- Job: joins a crane's vertical spindle to the head that carries its arm. Angles are about the spindle's axis, 0° toward the arm.
- Spindle: a shoulder Ø113 below, and on it a pilot Ø103.4, 2 mm high, that narrows above.
- Head: a Ø260 disc lies on top, held by eight M12 bolts on a 216 circle at ±18°, ±68°, ±112° and ±162°.
- Below, at 180°: a sliding stop finger, 9.5 thick, on two M10 screws 98 and 120 mm from the axis.
- Also below, at 137°: a lug 46 wide, 96 to 105 mm from the axis.
- Tilting moment 3 kN·m. The arm is 2.8 m long, so any error of squareness shows at its end.
- 120 needed a year.

Squareness governs this part: 0.05 mm across 260 mm is already 0.5 mm at the end of a 2.8 m arm. No weld leaves a plate that true, so I laser-cut the disc from 19 mm S355 (plasma's taper would use up the bore's 0.3 mm of play), weld it to the spindle, and only then face it to 17.5, square to the spindle.

It lies on the spindle's shoulder. The 104 bore clears the pilot by 0.3 mm a side, and the narrowing spindle leaves a groove that the weld fills through the full thickness.

The outside matches the head's disc at Ø260, which leaves 22 mm from bolt centre to edge. The worst bolts see about 3,000 × 0.103 / (4.18 × 0.108²) = 6.3 kN, little for an M12. Their holes are 13.5. The finger's two M10 threads go right through the plate, so they can be tapped from either side.

The part in build123d (millimetres):

```python
"""Spindle flange. Its top is faced after welding, square to the spindle within 0.05."""

import math
from build123d import *

CLEAR = {3: 3.4, 4: 4.5, 5: 5.5, 6: 6.6, 8: 9, 10: 11, 12: 13.5, 16: 18}
SPINDLE_SEAT = 104
FINGER_SCREWS = (98, 120)
HEAD_FLANGE_D = 260
HEAD_CIRCLE = 216
HEAD_BOLT_ANGLES = [side * a + half for half in (0, 180) for side in (1, -1) for a in (18, 68)]
HEAD_FLANGE_T = 17.5


def on_circle(diameter, angles):
    return [(diameter / 2 * math.cos(math.radians(a)), diameter / 2 * math.sin(math.radians(a))) for a in angles]


UP = (Align.CENTER, Align.CENTER, Align.MIN)
HEAD_BOLT_AT = on_circle(HEAD_CIRCLE, HEAD_BOLT_ANGLES)
FINGER_SCREW_AT = [(-r, 0) for r in FINGER_SCREWS]


def head_flange_sketch(bore):
    with BuildSketch() as disc:
        Circle(HEAD_FLANGE_D / 2)
        Circle(bore / 2, mode=Mode.SUBTRACT)
        with Locations(*HEAD_BOLT_AT):
            Circle(CLEAR[12] / 2, mode=Mode.SUBTRACT)
    return disc.sketch


with BuildPart() as flange:
    extrude(head_flange_sketch(SPINDLE_SEAT), amount=HEAD_FLANGE_T)
    with Locations(*FINGER_SCREW_AT):
        Cylinder(10 / 2, HEAD_FLANGE_T, align=UP, mode=Mode.SUBTRACT)

result = flange.part
```
